Design the piece that joins a small gearmotor to a plastic wheel. Measure from the gearbox's face, outward along the shaft.

The shaft is 4 mm in diameter and ends at 12 mm. Its last 8 mm have a flat, 3.5 mm over the flat. A boss on the gearbox stands out 2.5 mm. Two screw heads beside the shaft leave 11.4 mm between them, out to 4.4 mm. The wheel has a standard 12 mm hexagon socket, 5 mm deep, whose floor lies at 21 mm. Behind that floor is a 2 mm web with a 6.2 mm hole, and an M4 screw with an 8 mm head holds the wheel on from outside. The wheel is ABS, which creeps under a tight screw.

Torque reaches 0.49 N m in both directions, and the wheel presses with 13 N. Wheels come off often. 30,000 a year.

Hexagon bar gives the wheel's drive without milling, so the coupling is turned from 12 mm brass bar, which cuts quickly and takes clean threads.

It starts 3 mm from the gearbox, 0.5 mm clear of the boss, and is 18 mm long up to the socket's floor. The last 6 mm keep the full hexagon; the rest is turned to 10 mm, to pass between the screw heads. A 4 mm bore takes the shaft and runs on as the M4 thread for the wheel screw.

An M3 set screw, 5.5 mm from the motor end, bears on the shaft's flat. The wall there is 3 mm thick, which gives it six turns of thread.

A nose, 6 mm in diameter and 2 mm long, passes through the wheel's web. The screw's head tightens on this nose, so the plastic isn't squeezed and the screw keeps its tension. The ends are chamfered to lead in the shaft and the socket.

CAD program (FreeCAD, mm):

```python
"""Coupling. The origin is the middle of its motor end, 3 mm from the gearbox's face; +z is outward."""

import math
import FreeCAD as App
import Part
from FreeCAD import Vector

MOUTH = 0.3  # lead-in of the shaft's bore, and chamfer of the nose
SHAFT_D = 4
COUPLING_L = 18
COUPLING_D = 10
HEX_AF = 12
HEX_L = 6
SET_SCREW_Z = 5.5
CHAMFER = 0.5
NOSE_D = 6  # the coupling's nose passes the rim's web, so that the wheel screw is tightened on brass
HUB_WEB = 2

corner, shoulder, tip = HEX_AF / math.sqrt(3), COUPLING_L - HEX_L, COUPLING_L + HUB_WEB
profile = [(SHAFT_D / 2 + MOUTH, 0), (COUPLING_D / 2 - CHAMFER, 0), (COUPLING_D / 2, CHAMFER), (COUPLING_D / 2, shoulder),
           (corner + CHAMFER, shoulder), (corner + CHAMFER, COUPLING_L - 3 * CHAMFER), (corner - 2 * CHAMFER, COUPLING_L),
           (NOSE_D / 2, COUPLING_L), (NOSE_D / 2, tip - MOUTH), (NOSE_D / 2 - MOUTH, tip),
           (SHAFT_D / 2, tip), (SHAFT_D / 2, MOUTH)]  # the shaft's bore, which runs on as the wheel screw's M4
points = [Vector(x, 0, z) for x, z in profile]
coupling = Part.Face(Part.makePolygon(points + points[:1])).revolve(Vector(0, 0, 0), Vector(0, 0, 1), 360)

points = [Vector(corner * math.cos(math.radians(a)), corner * math.sin(math.radians(a)), 0) for a in range(0, 360, 60)]
hexagon = Part.Face(Part.makePolygon(points + points[:1])).extrude(Vector(0, 0, tip))
coupling = coupling.common(hexagon)

set_screw = Part.makeCylinder(3 / 2, COUPLING_D, Vector(0, 0, SET_SCREW_Z), Vector(1, 0, 0))
coupling = coupling.cut(set_screw)

result = coupling.removeSplitter()
Part.show(result)
```
